This piece closes the inner end of a rear motor housing on a loft robot and keeps dust off the encoder. From the axle, the housing's end is 50 mm high at y 22 and 44 mm at y −27, then bevelled to 36 mm at y −31. Its motor room is 37.6 mm across, centred at y −7; the motor, 33 mm across there, ends 2 mm inside, and its lead leaves toward y 22 through a window 22 mm high. The wall round the room is thick enough for M3 inserts only in the corners. An antenna nut beside it needs spanner room, so nothing may stand more than 5.7 mm off the housing's end. The housing can reach 80 °C. There are two per robot, 100 a year, and the cap comes off when a motor is changed.

I print it in ASA for the 80 °C, on the face that shows, with the spigot up, so it needs no support.

The plate is 5.2 mm thick, inside the 5.7 mm allowed, and follows the housing's outline, with 3 mm chamfers along its top and bottom outer edges. A spigot 37.2 mm across and 1 mm high drops into the motor's room with 0.2 mm of play all round. It centres the cap and makes dust turn a corner. It's cut away over the 22 mm window so that it can't pinch the lead.

Inside the spigot a 33 mm recess leaves a 2.4 mm wall and gives the motor's end 4.8 mm of air in all. Two countersunk M3 screws in opposite corners, at y −24.5, z 15 and y 14, z −15, hold it flush, with no heads in the spanner's way.

The part in OpenSCAD (millimetres):

```openscad
// Housing cap.

$fn = 96;

WHEELBASE = 202;
HULL = 158;
HULL_H = 50;
EDGE = 3;
HALF = HULL / 2;
TOP = HULL_H / 2;
PLAY = 0.2;
WALL = 2.4;
LEAD_IN = 0.4;
M3_CLEAR = 3.4;
M3_SINK = 6.8;
HOUSING_BACK = WHEELBASE / 2 - HALF;
HOUSING_FRONT = -31;
HOUSING_TIP = 22;
HOUSING_BEVEL = 4;
CAP_T = 5.2;
CAP_SCREWS = [[-24.5, 15], [14, -15]];
GEARBOX_D = 37;
CAN_D = 33;
MOTOR_OFFSET = 7;
MOTOR_ROOM = GEARBOX_D + 0.6;
PLUG_ROOM = 11;
SPIGOT_H = 1;
eps = 0.01;

// A motor housing's side, in (y, z).
module housing_outline() {
    upper = [
        [HOUSING_BACK, TOP],
        [HOUSING_FRONT + HOUSING_BEVEL, HOUSING_TIP],
        [HOUSING_FRONT, HOUSING_TIP - HOUSING_BEVEL]
    ];
    polygon([
        each upper,
        for (i = [len(upper) - 1 : -1 : 0]) [upper[i][0], -upper[i][1]]
    ]);
}

// Cuts the chamfer along the sloping top edge of the outer face.
module top_chamfer() {
    front = HOUSING_FRONT + HOUSING_BEVEL;
    slope = atan2(TOP - HOUSING_TIP, HOUSING_BACK - front);
    translate([-CAP_T, front, HOUSING_TIP])
        rotate([slope, 0, 0])
            rotate([90, 0, 0])
                linear_extrude(2 * HULL, center = true)
                    polygon([[-1, -EDGE - 1], [EDGE + 1, 1], [-1, 1]]);
}

// The tapered body, chamfered along its top and bottom at the outer face.
module housing_section() {
    difference() {
        translate([-CAP_T, 0, 0])
            rotate([90, 0, 90])
                linear_extrude(CAP_T)
                    housing_outline();
        top_chamfer();
        mirror([0, 0, 1]) top_chamfer();
    }
}

module spigot() {
    d = MOTOR_ROOM - 2 * PLAY;
    translate([-eps, -MOTOR_OFFSET, 0])
        rotate([0, 90, 0])
            hull() {
                cylinder(d = d, h = SPIGOT_H - LEAD_IN + eps);
                cylinder(d = d - 2 * LEAD_IN, h = SPIGOT_H + eps);
            }
}

// A countersunk hole, from the outer face inwards.
module screw_hole() {
    sink = (M3_SINK - M3_CLEAR) / 2;
    rotate([0, 90, 0]) {
        translate([0, 0, -eps])
            cylinder(d = M3_CLEAR, h = CAP_T + 2 * eps);
        translate([0, 0, -eps])
            cylinder(r1 = M3_SINK / 2 + eps, r2 = M3_CLEAR / 2, h = sink + eps);
    }
}

difference() {
    union() {
        housing_section();
        spigot();
    }

    // room for the motor can
    translate([WALL - CAP_T, -MOTOR_OFFSET, 0])
        rotate([0, 90, 0])
            cylinder(d = CAN_D, h = CAP_T + SPIGOT_H - WALL + eps);

    // room for the plug, through the spigot
    translate([0, 0, -PLUG_ROOM])
        cube([SPIGOT_H + eps, HOUSING_BACK, 2 * PLUG_ROOM]);

    for (p = CAP_SCREWS)
        translate([-CAP_T, p[0], p[1]])
            screw_hole();
}
```
